- Joins a robot's load plate to the slewing ring that turns it, and bridges the height between them.
- Datum: the top face of the slewing ring's outer ring, 226 mm across with a 171 mm bore and ten M6 threads on a 200 mm circle.
- The inner ring stands still. Its top is 4 mm below the datum and must not be touched.
- The load plate rests 46 mm above the datum, on the floor of a round recess 224.2 mm across and 2 deep. Its ten screws pass right through to the ring.
- A fixed guard surrounds the part with a 230 mm hole.
- Load: 600 kg, 70 mm off centre, and up to 200 N m of turning torque.
- Both neighbours must be centred by this part. It should be light. Yearly need: 200.

This is a plain ring with two centring diameters, so it is turned from 6061 and black anodised. It weighs about 1.7 kg; in steel it would be near 5. Strength does not decide: 5.9 kN on the upper wall's 13,400 mm² is under 0.5 MPa, and the 70 mm offset adds about 0.7.

The outside is 224 mm. It fits the plate's recess with 0.2 mm of play and turns in the guard's hole with 3 mm all round. At the bottom a spigot of 170.8 mm enters the outer ring's bore. It is 3 mm long, which leaves 1 mm above the inner ring that stands still.

The bore is 182 mm over most of the height, so the wall is 21 mm thick and encloses the ten 6.6 mm screw holes. For the last 7 mm, 4 above the ring and 3 in the spigot, it narrows to 162 mm, since the spigot needs metal behind it. The screws clamp plate, spacer and ring together, and friction passes on the torque.

CAD program (FreeCAD, mm):

```python
"""Turntable spacer."""

import math
import FreeCAD as App
import Part
from FreeCAD import Vector


def polar(radius, angle):
    return radius * math.cos(math.radians(angle)), radius * math.sin(math.radians(angle))


def circle_of(diameter, count, start=0):
    return [polar(diameter / 2, start + 360 * k / count) for k in range(count)]


CLEARANCE = {3: 3.4, 4: 4.5, 5: 5.5, 6: 6.6, 8: 9, 10: 11}
LEAD_IN = 0.5  # chamfer of the two outer edges that enter plate and ring
TOP_Z = 265
PLATE_T = 15
PLATE_HOLES = circle_of(200, 10)
PLATE_RECESS = 2
SLAB_T = 20
CARRIAGE_Z = 154
CARRIAGE_TOP = CARRIAGE_Z + SLAB_T
RING_RACE_D = 170
RING_H = 32
SPACER_Z = CARRIAGE_TOP + RING_H
SPACER_H = TOP_Z - PLATE_T + PLATE_RECESS - SPACER_Z
SPACER_D, SPACER_BORE, SPACER_LIP_BORE, SPACER_LIP_T, SPACER_SPIGOT_H = 224, 182, 162, 4, 3


def rims(part, z, index=-1):
    """A circular edge at the height z: the largest, or with index 0 the smallest about the axis."""
    found = [e for e in part.Edges if isinstance(e.Curve, Part.Circle)
             and abs(e.Curve.Center.z - z) < 1e-6
             and math.hypot(e.Curve.Center.x, e.Curve.Center.y) < 1e-6]
    return sorted(found, key=lambda e: e.Curve.Radius)[index]


THROUGH = SPACER_H + SPACER_SPIGOT_H + 2
BELOW = -SPACER_SPIGOT_H - 1

spacer = Part.makeCylinder(SPACER_D / 2, SPACER_H)
spigot = Part.makeCylinder(RING_RACE_D / 2 + 0.4, SPACER_SPIGOT_H, Vector(0, 0, -SPACER_SPIGOT_H))
spacer = spacer.fuse(spigot).removeSplitter()
spacer = spacer.cut(Part.makeCylinder(SPACER_LIP_BORE / 2, THROUGH, Vector(0, 0, BELOW)))
spacer = spacer.cut(Part.makeCylinder(SPACER_BORE / 2, SPACER_H, Vector(0, 0, SPACER_LIP_T)))
spacer = spacer.makeChamfer(LEAD_IN, [rims(spacer, SPACER_H), rims(spacer, -SPACER_SPIGOT_H)])
spacer = spacer.cut([Part.makeCylinder(CLEARANCE[6] / 2, THROUGH, Vector(x, y, BELOW)) for x, y in PLATE_HOLES])

result = spacer
Part.show(result)
```
